Design the piece that joins a servo motor to a strain wave gear in a robot's forearm drive, 500 a year. Measure from the seat of the gear's toothed ring in its housing. That ring is 70 mm across and 7.5 mm thick, and stands 3.5 mm out of the housing. Twelve M3 screws on a 62 mm circle pass through it into the housing and must clamp it against up to 74 N m. The servo's mounting face lies at 20 mm. It is 60 mm square, with a 50 mm pilot 3 mm high and four M4 screws on a 70 mm circle. It goes in with the gear's wave generator, 48.9 mm across, already on its shaft. The gear runs in grease, which must not leak and needs an outlet.

The servo must run true to the gear, so the plate locates on the toothed ring itself. It is turned from 6061-T6 bar and then drilled.

A 70.01 mm recess, 3 mm deep, fits over the ring, and a 50.01 mm bore takes the servo's pilot. The same bore lets the 48.9 mm generator through. The plate starts at 4.5 mm, which leaves 0.5 mm to the housing, so the twelve screws press on the ring and nowhere else. Their heads are sunk 7 mm, below the servo's flange.

The outside is 82 mm, enough for the servo's M4 threads at a 35 mm radius. Shallow recesses of 0.75 mm on both sides hold 1 mm O-rings against the grease. A plugged M4 hole in the rim is the outlet.

The part in build123d (millimetres):

```python
"""Roll motor plate."""

import math
from collections import namedtuple
from build123d import *

def sin(a):
    return math.sin(math.radians(a))


def cos(a):
    return math.cos(math.radians(a))


def tan(a):
    return math.tan(math.radians(a))


def polar(r, a):
    return r * cos(a), r * sin(a)


def ring(pcd, count, first=0):
    return [polar(pcd / 2, first + 360 * k / count) for k in range(count)]


def top(z, x=0, y=0):
    return Plane((x, y, z), (1, 0, 0), (0, 0, 1))


def radial(r, a, z, lean=0):
    return Plane((*polar(r, a), z), (-sin(a), cos(a), 0), (*polar(cos(lean), a), sin(lean)))


def steps(z, *lengths):
    """The (diameter, z) corners of a turned face from z on; each length is (diameter, to z) or, for a taper, (diameter, to z, end diameter)."""
    corners = []
    for d, to, *end in lengths:
        corners += [(d, z), (end[0] if end else d, to)]
        z = to
    return list(dict.fromkeys(corners))


STOCK = 3
LEAD_IN = 0.5
DRILL_POINT = 140
Cut = namedtuple("Cut", "kind plane at d depth open over fit through outline pitch point", defaults=(0, 0, 0, 0, False, False, None, 0, DRILL_POINT))
Round = namedtuple("Round", "outside inside", defaults=(None,))
CENTRE = [(0, 0)]
PITCH = {2.5: 0.45, 3: 0.5, 4: 0.7, 5: 0.8, 6: 1, 8: 1.25, 10: 1.5, 12: 1.75, 14: 2}
CLEAR = {3: 3.4, 4: 4.5, 5: 5.5, 6: 6.6, 8: 9, 10: 11, 14: 15.5}
HEAD_ROOM = {3: 6.2, 4: 8, 5: 9.5, 6: 11, 8: 14.5, 10: 17.5, 14: 23}
TIGHT = 0.01
FINE_CORD, GLAND = 1, 0.75  # cord of the small face O-rings and depth of the recess that backs each from outside


def drilled(plane, at, d, depth, fit=False, over=0):
    return Cut("hole", plane, at, d, depth, over=over, fit=fit, through=True)


def sunk(plane, at, d, depth, over=0):
    return Cut("sink", plane, at, d, depth, over=over)


def tapped(plane, at, d, depth, through=False, pitch=0, over=0):
    return Cut("tap", plane, at, d, depth, over=over, through=through, pitch=pitch or PITCH[d])


Wave = namedtuple("Wave", "od width pcd count teeth_d cup boss boss_bore boss_pcd boss_count boss_screw shaft")
WAVE_20 = Wave(70, 7.5, 62, 12, 50.8, 21.3, 32, 16, 24, 8, 5, 11)
Servo = namedtuple("Servo", "square length pilot pcd screw shaft_d shaft key_z")
SERVO_200 = Servo(60, 110, 50, 70, 4, 11, 18, 11.5)
ROLL_SEAL, SERVO_SEAL = 55, 51  # bores of the O-rings on both faces of the circular spline and under the servo
ROLL_MOTOR_FACE = 20
ROLL_MOTOR_PLATE = Round(steps(4.5, (82, ROLL_MOTOR_FACE)), steps(4.5, (WAVE_20.od + TIGHT, WAVE_20.width), (ROLL_SEAL + 2 * FINE_CORD, WAVE_20.width + GLAND), (54, 10),
                                                                 (SERVO_200.pilot + TIGHT, ROLL_MOTOR_FACE - GLAND), (SERVO_SEAL + 2 * FINE_CORD, ROLL_MOTOR_FACE)))
ROLL_MOTOR_PLATE_JIG = dict(outlet=tapped(radial(41, 105, 13.5), CENTRE, 4, 17, through=True))  # the housing's port fills the gear from its other side
ROLL_MOTOR_PLATE_CUTS = dict(
    heads=sunk(top(ROLL_MOTOR_FACE), ring(WAVE_20.pcd, WAVE_20.count), HEAD_ROOM[3], 7),
    screws=drilled(top(ROLL_MOTOR_FACE - 7), ring(WAVE_20.pcd, WAVE_20.count), CLEAR[3], 5.5),
    motor=tapped(top(ROLL_MOTOR_FACE), ring(SERVO_200.pcd, 4, 45), 4, 7.5))


def tangents(arcs, inset=0):
    """For each arc of an outline: where it begins, its middle, where it ends, its centre and its radius."""
    arcs = [(x, y, r - inset) for x, y, r in arcs]
    ways = [math.atan2(b[1] - a[1], b[0] - a[0]) + math.asin((a[2] - b[2]) / math.dist(a[:2], b[:2])) for a, b in zip(arcs, arcs[1:] + arcs[:1])]
    found = []
    for (x, y, r), come, go in zip(arcs, ways[-1:] + ways, ways):
        turn = (go - come) % math.tau if r > 0 else -((come - go) % math.tau)
        found.append((*[(x + r * math.sin(w), y - r * math.cos(w)) for w in (come, come + turn / 2, go)], (x, y), r))
    return found


def contour(arcs, plane=Plane.XY, inset=0):
    corners = tangents(arcs, inset)
    with BuildSketch(plane) as sketch:
        with BuildLine():
            for here, following in zip(corners, corners[1:] + corners[:1]):
                ThreePointArc(*here[:3])
                Line(here[2], following[0])
        make_face()
    return sketch.sketch


def polygon(points, plane=Plane.XZ):
    with BuildSketch(plane) as sketch:
        with BuildLine():
            Polyline(*points, close=True)
        make_face()
    return sketch.sketch


def block(x0, x1, y0, y1, z0, z1):
    return Solid.make_box(x1 - x0, y1 - y0, z1 - z0, Plane((x0, y0, z0)))


def half_section(shape):
    """The (radius, z) corners of a turned piece, with a lead-in on each square outer corner."""
    (_, low), (_, high), inside = shape.outside[0], shape.outside[-1], shape.inside or []
    if not inside:
        inside = [(0, low), (0, high)]
    elif inside[0][1] > low:
        inside = [(0, low), (0, inside[0][1]), *inside]
    elif inside[-1][1] < high:
        inside = [*inside, (0, inside[-1][1]), (0, high)]
    corners, points = [Vector(d / 2, z) for d, z in shape.outside + inside[::-1]], []
    for a, b, c in zip(corners[-1:] + corners, corners, corners[1:] + corners[:1]):
        come, go = b - a, c - b
        size = round(min(LEAD_IN, 0.3 * come.length, 0.3 * go.length, max(0, b.X - 2) / 4), 1)
        if size and come.normalized().cross(go.normalized()).Z > 0.99999:
            points += [b - come.normalized() * size, b + go.normalized() * size]
        else:
            points.append(b)
    return [(p.X, p.Y) for p in points]


def drill_depth(cut):
    """The full-diameter depth of the drill ahead of a tap."""
    return cut.depth + (0 if cut.through else 2 * cut.pitch)


def removed(cut):
    """What one machined feature takes away."""
    if cut.kind == "flat":
        w, h = cut.outline
        return [cut.plane.location * block(-w / 2, w / 2, -h / 2, h / 2, 0, cut.over)]
    if cut.kind == "pocket":
        return [Solid.extrude(contour(cut.outline, cut.plane.offset(-cut.depth)).face(), cut.plane.z_dir * (cut.depth + cut.over))]
    if cut.kind == "tick":
        slots = [contour([(*p, r) for p in cut.outline], cut.plane.offset(z)).wire() for r, z in ((0.05, 0.05 - cut.depth), (2 * cut.depth, cut.depth))]
        return [Solid.make_loft(slots, ruled=True)]
    if cut.kind == "edge":
        corners = tangents(cut.outline)
        path = [edge for here, following in zip(corners, corners[1:] + corners[:1]) for edge in (Edge.make_three_point_arc(*here[:3]), Edge.make_line(here[2], following[0]))]
        start, along = path[1] @ 0, path[1] % 0
        wedge = polygon([(-cut.depth, 0), (cut.depth, -2 * cut.depth), (cut.depth, 0)], Plane(start, along.cross(Vector(0, 0, 1)), -along))
        return [cut.plane.location * Solid.sweep(wedge.face(), Wire(path[1:] + path[:1] if cut.through else path[1:-2]))]
    r, low, high = cut.d / 2, -cut.depth, cut.over
    if cut.kind == "backface":
        low, high = low - STOCK - 1, low
    if cut.kind == "spigot":
        points = [(r, low), (cut.open / 2, low), (cut.open / 2, 0), (r - LEAD_IN, 0), (r, -LEAD_IN)]
    elif cut.kind in ("rim", "mouth"):
        out = cut.depth if cut.kind == "rim" else -cut.depth
        points = [(r - out, 0), (r + out, 2 * low), (r + out, 0)]
    elif cut.kind == "groove":
        points = [(cut.open / 2, low), (r, low), (r, 0), (cut.open / 2, 0)]
    elif cut.kind == "seat" and cut.fit and not cut.through:
        points = [(0, low), (r, low), (r, -LEAD_IN), (r + LEAD_IN, 0), (0, 0)]
    elif cut.kind == "tap" and not cut.through:
        core, end = round(cut.d - cut.pitch + 0.01, 1) / 2, -drill_depth(cut)
        points = [(0, end - core / tan(DRILL_POINT / 2)), (core, end), (core, low), (r, low), (r, high), (0, high)]
    elif cut.kind == "hole" and not cut.through:
        points = [(0, low - r / tan(cut.point / 2)), (r, low), (r, high), (0, high)]
    else:
        points = [(0, low), (r, low), (r, high), (0, high)]
    tool = Solid.revolve(polygon(points).face(), 360, Axis.Z)
    return [cut.plane.location * Pos(x, y) * tool for x, y in cut.at]


def machine(*tables):
    """Cuts the listed faces, seats, pockets and holes into the part that is being built."""
    for table in tables:
        for cut in table.values():
            add(removed(cut), mode=Mode.SUBTRACT, clean=False)


with BuildPart() as disc:
    revolve(polygon(half_section(ROLL_MOTOR_PLATE)), Axis.Z)
    machine(ROLL_MOTOR_PLATE_CUTS, ROLL_MOTOR_PLATE_JIG)

result = disc.part
```
